Carries the speed needle of a small gripper and seals it to the outside.

- Datum: the gripper's side face; depths are measured inward
- Body thread: M3 x 0.35, 4.45 mm deep, in aluminium, sealed with thread sealant; the hole's floor is at 5.1 mm
- Needle: M1.4 x 0.3 stem, with a 1.9 mm collar on each side of a 1 x 0.6 mm O-ring
- With the needle shut, collars and ring lie between 3.4 and 2.0 mm deep; the needle opens outward by 0.6 mm and must then be stopped
- The needle goes in from the inner end before this part is fitted
- An M1.4 locknut, 3 mm across flats, tightens against the outer end
- An air fitting, 8 mm across flats, reaches with its corners to within 3.3 mm of the needle's axis
- Air at 0.7 MPa, proof 1.05 MPa
- 5,000 pieces a year

The needle must be screwed in from inside and must not blow or wind out. So the bore has two steps: a reamed 2.0 mm bore from the inner end, 2.0 mm deep, then the M1.4 thread to the outside. The needle's outer collar meets the end of the wide bore after exactly 0.6 mm. The O-ring slides only in the smooth part and never passes a thread; a 30° lead lets it in.

The shank is 3.4 mm long. With the fine 0.35 pitch, about 0.29 mm of wall remains between thread root and bore; the coarse pitch would leave 0.19. The 2.5 mm thread relief lies under the head, where the bore is only M1.4.

It is turned from 3.5 mm hexagon brass and nickel plated. The hexagon's corners reach 2.0 mm from the axis, clear of the fitting. The head is 1.15 mm high and gives the locknut its face.

The part in CadQuery (millimetres):

```python
"""Needle housing. Origin: the face that seats on the body."""

import math
import cadquery as cq

BREAK = 0.1  # broken edges of turned pieces
NEEDLE_M = 1.4
NEEDLE_TRAVEL = 0.6
COLLAR_W = 0.3
NEEDLE_GROOVE_W = 0.8
GLAND_D, GLAND_LEAD, GLAND_LEAD_ANGLE = 2, 0.1, 30  # the housing's reamed bore, in which the O-ring slides
GLAND_SPARE = 0.3  # for a needle that seats deeper
HOUSING_AF, HOUSING_HEAD = 3.5, 1.15
HOUSING_M = 3
HOUSING_L = 3.4
HOUSING_CHAMFER = 0.2
HOUSING_RELIEF_D, HOUSING_RELIEF_W = 2.5, 0.9
HOUSING_HEX_ANGLE = 45
GLAND_DEPTH = GLAND_SPARE + NEEDLE_GROOVE_W + COLLAR_W + NEEDLE_TRAVEL


def slope(degrees):
    return math.tan(math.radians(degrees))


def turned(*outline):
    """A solid of revolution about z, from its half section as (diameter, z)."""
    return (
        cq.Workplane("XZ")
        .polyline([(d / 2, z) for d, z in outline])
        .close()
        .revolve(360, (0, 0, 0), (0, 1, 0))
    )


def chamfered_hexagon(across_flats, height, angle):
    """A hexagon on z = 0, its corners turned off at both ends."""
    corners = across_flats / math.cos(math.radians(30))
    fall = (corners - across_flats + BREAK) / 2 * slope(angle)
    face = across_flats - BREAK / 2
    return (
        cq.Workplane("XY")
        .polygon(6, corners)
        .extrude(height)
        .intersect(turned((0, 0), (face, 0), (corners + BREAK / 2, fall), (corners + BREAK / 2, height - fall), (face, height), (0, height)))
    )


shank = turned((0, 0), (HOUSING_RELIEF_D, 0), (HOUSING_RELIEF_D, -HOUSING_RELIEF_W), (HOUSING_M, -HOUSING_RELIEF_W),
               (HOUSING_M, HOUSING_CHAMFER - HOUSING_L), (HOUSING_M - 2 * HOUSING_CHAMFER, -HOUSING_L), (0, -HOUSING_L))
gland = turned((0, 0), (GLAND_D + 2 * GLAND_LEAD, 0), (GLAND_D, GLAND_LEAD / slope(GLAND_LEAD_ANGLE)), (GLAND_D, GLAND_DEPTH), (0, GLAND_DEPTH))

housing = (
    chamfered_hexagon(HOUSING_AF, HOUSING_HEAD, HOUSING_HEX_ANGLE)
    .union(shank)
    .faces(">Z")
    .workplane(origin=(0, 0, 0))
    .hole(NEEDLE_M)
    .cut(gland.translate((0, 0, -HOUSING_L)))
)

result = housing
```
